- Closes the service window in the left side, seen from the front, of a robot's cabinet and comes off for work on the electronics. One per machine, 20 a year.
- Datum: middle of that side's foot; u runs up the side, y to the rear.
- The side leans inward 5.5° and is crowned: seen along u, its outside is an arc of 7,318 mm radius.
- Window: u 20 to 423. At the bottom it spans y −257 to 287, at the top −172 to 230, with upper corner radii of 55 mm (front) and 40 mm (rear).
- The side itself spans y −320 to 320 at the foot and −224 to 257 at u 453, with 10 mm rounded edges and upper corner radii of 85 mm (front) and 70 mm (rear).
- M3 inserts in the side, at (u, y): (27, −282), (385, −194), (365, 246), (27, 294).
- Load: a hand leaning on it.

This is a flat panel with a very slight curve, so it needs no form of its own. I rout it from 3 mm ABS, bend it warm to the side's 7,318 mm radius and paint it. A laser would melt the edges and give off toxic fumes, hydrogen cyanide among them. Left flat, it would stand off the crown and gape at the ends.

It lies on the outside of the cabinet. The outline keeps at least 14 mm inside the cabinet's profile at rear and top, which clears the 10 mm rounded edges and laps the window by at least 14 mm. At the front it is set back 10 mm more and still overlaps by more than 30 mm. The lower edge stands 6 mm above the foot.

Four 3.4 mm holes meet the inserts, one near each corner. The bottom corners have 8 mm radii; the upper ones follow the cabinet's large curves. With only four screws and no hinge, the panel lifts straight off.

The model, in CadQuery:

```python
"""Cabinet door. It gives the way to the converters, the left fan, the base board and the back of the screen."""

import math
import cadquery as cq

CLEAR = {2.5: 2.9, 3: 3.4, 4: 4.5, 5: 5.5, 6: 6.6, 8: 9.0}
FLOOR_TOP = 405
CABINET_TOP = 856
CABINET_Y = 320
CABINET_BULGE = 7
FRONT_LEAN = 12
REAR_LEAN = 8
FRONT_ROUND = 85
REAR_ROUND = 70
DOOR_SCREWS = [(27, -282), (385, -194), (365, 246), (27, 294)]
DOOR_MARGIN, DOOR_FRONT, DOOR_LOW, DOOR_THICK = 14, 10, 6, 3


def cos(degrees):
    return math.cos(math.radians(degrees))


def tan(degrees):
    return math.tan(math.radians(degrees))


CROWN = (CABINET_Y**2 + CABINET_BULGE**2) / (2 * CABINET_BULGE)


def door_outline():
    """x runs up the slope and y to the rear."""
    front = lambda x: DOOR_FRONT - CABINET_Y + x * tan(FRONT_LEAN) + DOOR_MARGIN / cos(FRONT_LEAN)
    rear = lambda x: CABINET_Y - x * tan(REAR_LEAN) - DOOR_MARGIN / cos(REAR_LEAN)
    low = DOOR_LOW
    top = CABINET_TOP - FLOOR_TOP - DOOR_MARGIN
    return (
        cq.Workplane("XY")
        .polyline([(low, front(low)), (top, front(top)), (top, rear(top)), (low, rear(low))])
        .close()
        .extrude(12, both=True)
        .edges("|Z").edges(">X").edges("<Y").fillet(FRONT_ROUND - DOOR_MARGIN)
        .edges("|Z").edges(">X").edges(">Y").fillet(REAR_ROUND - DOOR_MARGIN)
        .edges("|Z").edges("<X").fillet(8)
        .faces(">Z").workplane(origin=(0, 0, 0))
        .pushPoints(DOOR_SCREWS)
        .hole(CLEAR[3])
    )


door = (
    cq.Workplane("YZ", origin=(0, 0, -CROWN))
    .circle(CROWN + DOOR_THICK)
    .circle(CROWN)
    .extrude(CABINET_TOP - FLOOR_TOP)
    .intersect(door_outline())
)

result = door
```
